- Hangs a spray nozzle under a drone's motor and feeds it.
- Datum: underside of the motor's cover, on the motor's axis.
- Cover: 3.04 mm thick, with an 11.2 mm hole that has a flat 4.1 mm from the axis, on the arm's side. There is access from above for an M5 screw and a 15 mm washer.
- Nozzle: M10 x 1 male thread; above it a 7.8 mm nose, which ends 17.5 mm above the lock nut, with an O-ring 15.5 mm above that nut. It is turned to aim its fan, then locked by a nut 16 mm across flats. Its seat should be 50 to 80 mm below the cover.
- Feed: a nipple with an M5 thread and a flat sealing ring, from the arm's side.
- Liquid at 4 bar; farm chemicals.
- 1,600 a year.

This is a bracket and a pipe in one, so I turn it from a 6061 bar, mill the flats and anodise it. The body is 14 mm in diameter and 62 mm long.

An 11 mm spigot with a flat enters the cover's hole and fixes the angle, so the inlet always faces the arm. It is 2.74 mm long, shorter than the cover is thick; the M5 screw's washer therefore clamps the cover and not the spigot.

Below, the M10 x 1 thread leads to a smooth 8 mm bore. The O-ring seals there at any angle, so aiming the nozzle cannot open a leak. A 17.5 mm collar gives the lock nut its face.

A 4.5 mm passage rises to the side inlet, 32 mm down, where a spot-faced flat seats the nipple's ring. Nearly 18 mm of solid metal separate the passage from the screw's hole, so that thread stays dry.

The part in CadQuery (millimetres):

```python
"""Drop tube. Hangs from z = 0; the liquid enters at its side and leaves below."""

import cadquery as cq

TAP_DRILL = {3: 2.5, 4: 3.3, 5: 4.2}
COVER_T = 3.04
DROP_D, DROP_COLLAR_D, DROP_L, DROP_COLLAR_L = 14, 17.5, 62, 6
DROP_BORE, DROP_BORE_L, DROP_PASSAGE_D, DROP_PASSAGE_L = 9, 12, 4.5, 34  # M10 x 1 nozzle inlet
DROP_SEAL_D, DROP_SEAL_L, DROP_SEAL_LEAD_IN = 8, 19, 1.2  # the nozzle's O-ring seals here wherever the nozzle is turned
DROP_KEY_D = 11
DROP_KEY_FLAT = 4
DROP_KEY_L = COVER_T - 0.3
DROP_INLET, NIPPLE_SEAT_X, NIPPLE_SEAT_D = 32, -5.6, 8.2  # a flat seat for the nipple's sealing ring


def turned(points):
    """A body of revolution through (radius, height) points."""
    return cq.Workplane("XZ").polyline(points).close().revolve(360, (0, 0, 0), (0, 1, 0))


def bore(d, start, plane, depth):
    """A plain round hole from start along the plane's normal, or against it if depth is negative."""
    return cq.Workplane(plane, origin=start).circle(d / 2).extrude(depth)


def tapped(d, start, plane, depth, drilled):
    """A blind thread at its major diameter, with the tap drill running on under it."""
    return bore(d, start, plane, depth).union(bore(TAP_DRILL[d], start, plane, drilled))


def drop_key():
    """The drop tube's spigot, whose flat lies on the side of the inlet."""
    flat = (
        cq.Workplane("XY")
        .box(DROP_KEY_D, DROP_KEY_D, DROP_KEY_L, centered=(True, True, False))
        .translate((-DROP_KEY_FLAT - DROP_KEY_D / 2, 0, 0))
    )
    return cq.Workplane("XY").circle(DROP_KEY_D / 2).extrude(DROP_KEY_L).faces(">Z").chamfer(0.3).cut(flat)


def nozzle_socket():
    """Radius and height of the drop tube's lower bore: the thread's core, a lead-in, and the seat of the O-ring."""
    return [(d / 2, depth - DROP_L) for d, depth in ((DROP_BORE, 0), (DROP_BORE, DROP_BORE_L), (DROP_SEAL_D, DROP_BORE_L + DROP_SEAL_LEAD_IN), (DROP_SEAL_D, DROP_SEAL_L))]


r, collar = DROP_D / 2, DROP_COLLAR_D / 2
tube = (
    turned([(0, 0), (r - 0.4, 0), (r, -0.4), (r, DROP_COLLAR_L - DROP_L), (collar - 0.5, DROP_COLLAR_L - DROP_L), (collar, DROP_COLLAR_L - DROP_L - 0.5),
            (collar, 0.5 - DROP_L), (collar - 0.5, -DROP_L), (0, -DROP_L)])
    .union(drop_key())
    .cut(tapped(5, (0, 0, DROP_KEY_L), "XY", -10, -13))
    .cut(turned([(0, -DROP_L), *nozzle_socket(), (0, DROP_SEAL_L - DROP_L)]))
    .cut(bore(10, (0, 0, -DROP_L), "XY", 9))
    .cut(bore(DROP_PASSAGE_D, (0, 0, -DROP_L), "XY", DROP_PASSAGE_L))
    .cut(tapped(5, (NIPPLE_SEAT_X, 0, -DROP_INLET), "YZ", 6, 7.3))
    .cut(bore(NIPPLE_SEAT_D, (NIPPLE_SEAT_X, 0, -DROP_INLET), "YZ", -3))
)

result = tube
```
